- Job: a driven wheel under the middle of a toy crawler, which grips an edge and pulls the toy over it. It must stand out beyond the round end of the gear case, 13.5 mm from the same shaft's axis.
- Tyre: a bought O-ring, 28 mm bore, 4 mm cord.
- Datum: the sprocket's hub face; distances outward. The shaft, a 3 mm hexagon (2.94 to 3.00 over flats), ends at 6.2. The tyre's middle lies at 6.7. The chain's outer side lies at −2.4.
- Pushed on by hand; it must stay on and keep the sprocket in place.
- Other tyres come no nearer than 45 mm to the axis.
- Load: the whole toy, at most 220 g, and 182 mN m.
- Quantity: 40,000 a year.

The O-ring makes this a small pulley. Its groove holds the cord's centre on a radius of 16.5 mm, which stretches the ring's bore by about 4 % so that it grips. The tyre is then 37 across and stands 5 mm beyond the gear case's round end.

The groove is rounded to a radius of 1.9 and squeezes the cord by 0.1 a side. Its rim is 32 across and 5.8 wide. A split ring in the injection mould forms it.

The hub runs back to the sprocket and keeps it in place. Its hexagon socket, 6.2 deep, has four crush ribs that hold on to the shaft. These leave a lasting stress, under which polycarbonate would craze, so the wheel is a transparent ABS.

The toy's weight is only 2.2 N, but with 182 mN m the tyre can pull at an edge with 182 / 18.5 = 9.8 N. Round the hub, 6.2 across, that torque shears a web of 1.2 mm with 2.5 MPa, which is little for ABS. Such a web with two crossed ribs is enough, and keeps the walls thin. Six small hollow bosses stand on the web.

CAD program (CadQuery, mm):

```python
"""Helper wheel."""

from math import cos, radians, sin, tan
import cadquery as cq

DRAFT, PIN_DRAFT = 1, 0.6
RIB = 1.2
HEX_AF = 3
HEX_SOCKET, SOCKET_LAND = 3.04, 2.8  # a sliding fit: the hexagon carries the torque by its shape
GRIP_RIB, GRIP_BITE, GRIP_LENGTH = 0.6, 0.05, 4.5  # crush ribs in a wheel's socket, narrow and deep enough to grip any h11 bar
SHAFT_LENGTH = 96
CHAIN_Y = 34
HUB_D = 6
HUB_LONG = 7.8
HELPER_TYRE_D, HELPER_CORD, HELPER_RIM_D, HELPER_WIDTH = 37, 4, 32, 5.8
HELPER_Y, HELPER_WEB, HELPER_BOSS, HELPER_BOSS_LENGTH, HELPER_HOLE = 48.5, 1.2, 4.4, 4.2, 2
CORD_SQUEEZE = 0.1
HELPER_BOSSES = [(6.3, 0), (11, 0), (9, 90)]
HELPER_HUB = HELPER_Y - CHAIN_Y - HUB_LONG


def polar(r, angle):
    return r * cos(radians(angle)), r * sin(radians(angle))


def level(z):
    return cq.Workplane("XY", origin=(0, 0, z))


def turned(points):
    """A closed profile of (radius, z) points, revolved about the z axis."""
    return cq.Workplane("XZ").polyline(points).close().revolve(360, (0, 0, 0), (0, 1, 0))


def cored(d, mouth, end, at):
    """The room that drafted core pins leave from their mouth to their end; d is their size halfway."""
    wide = d + abs(end - mouth) * tan(radians(PIN_DRAFT))
    return level(mouth).pushPoints(at).circle(wide / 2).extrude(end - mouth, taper=PIN_DRAFT)


def hex_socket(mouth, end):
    """The room of a socket for the 3 mm hexagon shaft: a coned lead-in, a drafted throat and a straight land. It has crush ribs on four flats, so that its boss gives by going oval."""
    r = HEX_SOCKET / 2
    throat = end - mouth - SOCKET_LAND
    wide = r + throat * tan(radians(PIN_DRAFT))
    corners = 2 / cos(radians(30))  # diameter over the corners for each mm from the centre to a flat
    room = (
        level(mouth)
        .polygon(6, wide * corners)
        .extrude(throat, taper=PIN_DRAFT)
        .union(level(end).polygon(6, r * corners).extrude(-SOCKET_LAND))
        .union(turned([(0, mouth), (r + 0.5, mouth), (r - 0.1, mouth + 0.6), (0, mouth + 0.6)]))
    )
    start = end - GRIP_LENGTH
    rib = turned([(0, end), (GRIP_RIB / 2, end), (GRIP_RIB / 2, start), (GRIP_RIB / 2 - 0.15, start - 0.5), (0, start - 0.5)])
    for flat in (30, 90, 210, 270):
        x, y = polar(HEX_AF / 2 - GRIP_BITE + GRIP_RIB / 2, flat)
        room = room.cut(rib.translate((x, y, 0)))
    return room


def make_helper_wheel():
    """A clear pulley; the middle of its groove lies on z = 0."""
    half, rim = HELPER_WIDTH / 2, HELPER_RIM_D / 2
    rim_in = HELPER_TYRE_D / 2 - HELPER_CORD - 1.3
    bosses = [polar(r, angle + turn) for r, angle in HELPER_BOSSES for turn in (0, 180)]

    wheel = turned([
        (0, -HELPER_WEB / 2), (rim_in, -HELPER_WEB / 2), (rim_in + 0.9, -half), (rim, -half),
        (rim, half), (rim_in + 0.9, half), (rim_in, HELPER_WEB / 2), (0, HELPER_WEB / 2),
    ])
    groove = (
        cq.Workplane("XZ")
        .moveTo((HELPER_TYRE_D - HELPER_CORD) / 2, 0)
        .circle(HELPER_CORD / 2 - CORD_SQUEEZE)
        .revolve(360, (0, 0, 0), (0, 1, 0))
    )
    rib_length, rib_height = 2 * rim_in + 1.6, 2 * (half - 0.8)

    return (
        wheel
        .cut(groove)
        .union(cq.Workplane("XY").box(rib_length, RIB, rib_height))
        .union(cq.Workplane("XY").box(RIB, rib_length, rib_height))
        .union(level(0).pushPoints(bosses).circle(HELPER_BOSS / 2).extrude(half))
        .union(level(0).pushPoints(bosses).circle(HELPER_BOSS / 2).extrude(-HELPER_BOSS_LENGTH, taper=DRAFT))
        .union(level(0).circle((HUB_D + 0.2) / 2).extrude(-HELPER_HUB, taper=DRAFT))
        .union(level(0).circle((HUB_D + 0.2) / 2).extrude(half))
        .cut(cored(HELPER_HOLE, -HELPER_BOSS_LENGTH, 0, bosses))
        .cut(cored(HELPER_HOLE + 0.1, half, 0, bosses))
        .cut(hex_socket(-HELPER_HUB, SHAFT_LENGTH / 2 - HELPER_Y))
        .cut(level(half).circle(3.4 / 2).extrude(-half + 1, taper=3))
    )


result = make_helper_wheel()
```
